At a gantry's far end a sheet cover protects the truck and its motor. This is the cover's wall on the cutting side, where beam and cable trough pass in. y counts from the cover's front, z from its lower edge.

- It closes a 1.5 mm steel hood, 360 long and 150 high, with upper corners of radius 50, and is joined to it without a visible seam.
- The beam fills y 110 to 150, up to z 110.
- The trough behind it has a floor at z 33 to 35, a front wall at y 150 to 152 up to z 82, and a rear wall at y 253 to 255 up to z 103. It is empty here.
- The cover is lowered over both.
- The truck plate has an M4 thread at y 348, z 5.
- Sparks fly from this side. 300 a year.

Sparks call for as little opening as possible, yet the cover must come down over a beam and a trough. The answer is a cut-out that follows both, open at the bottom. In a flat laser-cut sheet that shape costs no more than a plain hole. The wall is 1.5 mm DC01, like the hood it is welded to, and is powder coated with it.

Round the beam the cut-out has 8 mm of room in front and above. It ends 12 mm behind the beam, which also clears the trough's front wall. Under the trough everything is open up to z 37, and a slit 6 mm wide takes the rear wall with 2 mm on each side.

Between them a tongue 89 mm wide stays standing. It hangs into the empty trough and closes its end to within 2 mm of the floor. One 4.5 mm hole takes the screw at the foot.

CAD program (FreeCAD, mm):

```python
"""Far inner side."""

from math import sqrt

import FreeCAD as App
import Part
from FreeCAD import Vector

RIGHT = Vector(1, 0, 0)
CLEAR = {3: 3.4, 4: 4.5, 5: 5.5, 6: 6.6, 8: 9}
SKIN = 1.5
TRUCK_L, PLATE_T = 360, 10
SKIRT_SCREW_YS = (18, 186, 348)
FAR_H = 150
FAR_R = 50
BEAM_Y = 110
BEAM_W = 40
BEAM_BACK = BEAM_Y + BEAM_W
BEAM_ROD_ZS = (16, 105)
TRAY_BACK = 255
TRAY_FLOOR = 35
TRAY_TOP = 103
TRAY_T = 2
FAR_INNER_SCREW_YS = SKIRT_SCREW_YS[2:]


def block(x0, x1, y0, y1, z0, z1):
    return Part.makeBox(x1 - x0, y1 - y0, z1 - z0, Vector(x0, y0, z0))


def pegs(points, way, d, length):
    """Cylinders that start at the points and run along a way."""
    return [Part.makeCylinder(d / 2, length, p, way) for p in points]


def side_outline(length, height, radius):
    """The flat side that closes a hood."""
    inset = radius * (1 - sqrt(0.5))  # from the corner to the middle of its bend
    front, back = Vector(0, 0, 0), Vector(0, length, 0)
    back_low = Vector(0, length, height - radius)
    back_middle = Vector(0, length - inset, height - inset)
    back_top = Vector(0, length - radius, height)
    front_top = Vector(0, radius, height)
    front_middle = Vector(0, inset, height - inset)
    front_low = Vector(0, 0, height - radius)
    outline = Part.Wire([
        Part.LineSegment(back, back_low).toShape(),
        Part.Arc(back_low, back_middle, back_top).toShape(),
        Part.LineSegment(back_top, front_top).toShape(),
        Part.Arc(front_top, front_middle, front_low).toShape(),
        Part.LineSegment(front_low, front).toShape(),
        Part.LineSegment(front, back).toShape(),
    ])
    return Part.Face(outline)


side = side_outline(TRUCK_L, FAR_H, FAR_R).extrude(RIGHT * SKIN)
side = side.cut(block(0, SKIN, BEAM_Y - 8, BEAM_BACK + 12, 0, BEAM_ROD_ZS[1] + 13))  # for the beam
side = side.cut(block(0, SKIN, BEAM_BACK, TRAY_BACK + 2, 0, TRAY_FLOOR + 2))  # for the tray's floor
side = side.cut(block(0, SKIN, TRAY_BACK - TRAY_T - 2, TRAY_BACK + 2, 0, TRAY_TOP + 12))  # for its wall
side = side.cut(pegs([Vector(0, y, PLATE_T / 2) for y in FAR_INNER_SCREW_YS], RIGHT, CLEAR[4], SKIN))

result = side.removeSplitter()
Part.show(result)
```
